Please design the oil tank of a wall-hung lubrication pump. It hangs under a flat steel plate, and the operator reads the level from the front.

Datum: centre of the screw pattern, in the plane of the tank's top edge; x right, y to the rear.
- Six M5 screws at x = -127, 0, 127 and y = ±67. Their brass inserts need 6.4 mm holes, 8 mm deep; the flanges hold the edge 2 mm below the plate, on a foam gasket.
- Plate: x ±138, y -79 to 83. Stay inside it, and within 175 mm of depth.
- Hanging inside: the pump at (46, 28), 74 mm square in the top 7 mm, then about 50 mm square, with its inlet 150.5 mm down; its fittings, x -7 to 123, y up to 51; a 23 mm float at (-94, -35), 137 mm down.

It holds at least 3.5 L of mineral oil at the full mark; the hanging parts displace 0.2 L. Show a low mark above the inlet. 4,000 a year.

The level must show through the wall and the oil must not attack it, so I take clear SAN. At 4,000 a year it is injection moulded, with the gate in the middle of the floor.

The walls are 3 mm thick and measure 268 x 144 mm at the top, with 1 degree of draft so that the deep core pulls out. The tank is 160.5 mm high and its floor lies 5.5 mm below the pump inlet.

At each screw the wall steps inward by 10 mm and a boss fills the recess at the top. Screws and inserts thus stay outside the oil, and their threads are no leak path. The bosses are cored out from inside to avoid thick lumps that would sink. A low rim stiffens the open edge.

Two lines are engraved 0.2 mm deep in the front. The upper one, 30.5 mm below the edge, marks about 4.1 L; the lower one is 4 mm above the inlet. Four ring feet let the tank stand on a bench.

The model, in build123d:

```python
"""Reservoir. Here z counts up from the underside of the feet; the brief's datum, the top edge, lies at z = 160.5."""

import math
from build123d import *

DRAFT, CORNER_R = 1, 0.8  # draft in degrees; radius round the inside of the floor
SLOPE = math.tan(math.radians(DRAFT))
UP = (Align.CENTER, Align.CENTER, Align.MIN)
PLATE_T = 2.5
PLATE_TOP = 165
PLATE_Z = PLATE_TOP - PLATE_T
TANK_L, TANK_W, TANK_WALL = 268, 144, 3
GASKET_GAP = 2
TANK_TOP = PLATE_Z - GASKET_GAP
NOTCH, RECESS_W, RIM_W, RIM_H, RIM_R = 10, 13, 1.2, 6, 6
BOSS_D, BOSS_H, INSERT_D, INSERT_L = 13, 15, 6.4, 8
LEVELS, LEVEL_SPANS, MARK_W, MARK_DEPTH = (14, 130), [(-108, -40), (20, 108)], 1.5, 0.2  # lines for the lowest and highest oil level
FOOT_D, FOOT_H, FOOT_PITCH, GATE_D = 12, 1.5, (172, 86), 16
TANK_SCREWS = [(x, y) for y in (-67, 67) for x in (-127, 0, 127)]


def turned(*points):
    """A solid of revolution about z from (radius, height) corners."""
    with BuildPart() as solid:
        with BuildSketch(Plane.XZ):
            Polygon(*points, align=None)
        revolve(axis=Axis.Z)
    return solid.part


def drafted(length, width, radius, z, height):
    """A rounded block that narrows by the draft from z over the signed height."""
    with BuildPart() as block:
        with BuildSketch(Plane.XY.offset(z)):
            RectangleRounded(length, width, radius)
        extrude(amount=abs(height), dir=(0, 0, math.copysign(1, height)), taper=DRAFT)
    return block.part


def tube(outside, inside, length):
    return turned((inside / 2, 0), (outside / 2, 0), (outside / 2, length), (inside / 2, length))


def tank_plan(inset):
    """Outline of the reservoir at its rim, with a recess at each screw."""
    x, y, n, w = TANK_L / 2 - inset, TANK_W / 2 - inset, NOTCH, RECESS_W / 2 + inset
    front = [(-x, n - y), (n - x, n - y), (n - x, -y), (-w, -y), (-w, n - y), (w, n - y), (w, -y), (x - n, -y), (x - n, n - y), (x, n - y)]
    return front + [(-a, -b) for a, b in front]


def tank_body(inset, floor):
    with BuildPart() as body:
        with BuildSketch(Plane.XY.offset(TANK_TOP)):
            Polygon(*tank_plan(inset), align=None)
        extrude(amount=TANK_TOP - floor, dir=(0, 0, -1), taper=DRAFT)
        uprights = body.edges().filter_by(lambda e: e.bounding_box().size.Z > 1)
        hollow = uprights.filter_by(lambda e: abs(e.center().Y) < TANK_W / 2 - NOTCH and abs(e.center().X) < TANK_L / 2 - NOTCH)
        fillet([e for e in uprights if e not in hollow], 4 - inset)
        fillet([body.edges().sort_by_distance(e.center())[0] for e in hollow], 2 + inset)
    return body.part


def tank_room():
    """The inside of the reservoir, cored out round the bosses, and the seats of the inserts."""
    r, deep = INSERT_D / 2, BOSS_H - TANK_WALL
    with BuildPart() as room:
        add(drafted(TANK_L - 2 * TANK_WALL + 0.4, TANK_W - 2 * TANK_WALL + 0.4, 1, TANK_TOP, -deep))
        for x, y in TANK_SCREWS:
            with Locations((x + math.copysign(3, x) * bool(x), y + math.copysign(3, y))):
                add(drafted(BOSS_D + 6 * bool(x), BOSS_D + 6, BOSS_D / 2 - 0.5, TANK_TOP - deep, deep), mode=Mode.SUBTRACT)
        add(tank_body(TANK_WALL, FOOT_H + TANK_WALL))
        fillet(room.edges().group_by(Axis.Z)[0], CORNER_R)
        with Locations(*[(x, y, TANK_TOP) for x, y in TANK_SCREWS]):
            add(turned((0, 0), (r, 0), (r, -INSERT_L), (r - 0.3, -deep), (0, -deep)))
    return room.part


def tank_moulding():
    with BuildPart() as tank:
        add(tank_body(0, FOOT_H))
        fillet(tank.edges().group_by(Axis.Z)[0], 1.5)
        add(drafted(TANK_L + 2 * RIM_W, TANK_W + 2 * RIM_W, RIM_R, TANK_TOP, -RIM_H))
        for x, y in TANK_SCREWS:
            with Locations((x - math.copysign(1.5, x) * bool(x), y - math.copysign(1.5, y))):
                add(drafted(BOSS_D + 4.5, BOSS_D + 2, RIM_R - 1, TANK_TOP, -BOSS_H))
        add(tank_room(), mode=Mode.SUBTRACT)
        with GridLocations(*FOOT_PITCH, 2, 2):
            add(tube(FOOT_D, FOOT_D - 4, FOOT_H))
        Cone(GATE_D / 4, GATE_D / 2, FOOT_H, align=UP)
    return tank.part


def mark_floor(z):
    """How far in front of the middle the floor of a level line lies."""
    return TANK_W / 2 - SLOPE * (TANK_TOP - z) - MARK_DEPTH


with BuildPart() as tank:
    add(tank_moulding())
    for z in LEVELS:
        with BuildSketch(Plane.XZ.offset(mark_floor(z))):
            for left, right in LEVEL_SPANS:
                with Locations(((left + right) / 2, z)):
                    SlotCenterToCenter(right - left, MARK_W)
        extrude(amount=2 * MARK_DEPTH, mode=Mode.SUBTRACT)

result = tank.part
```
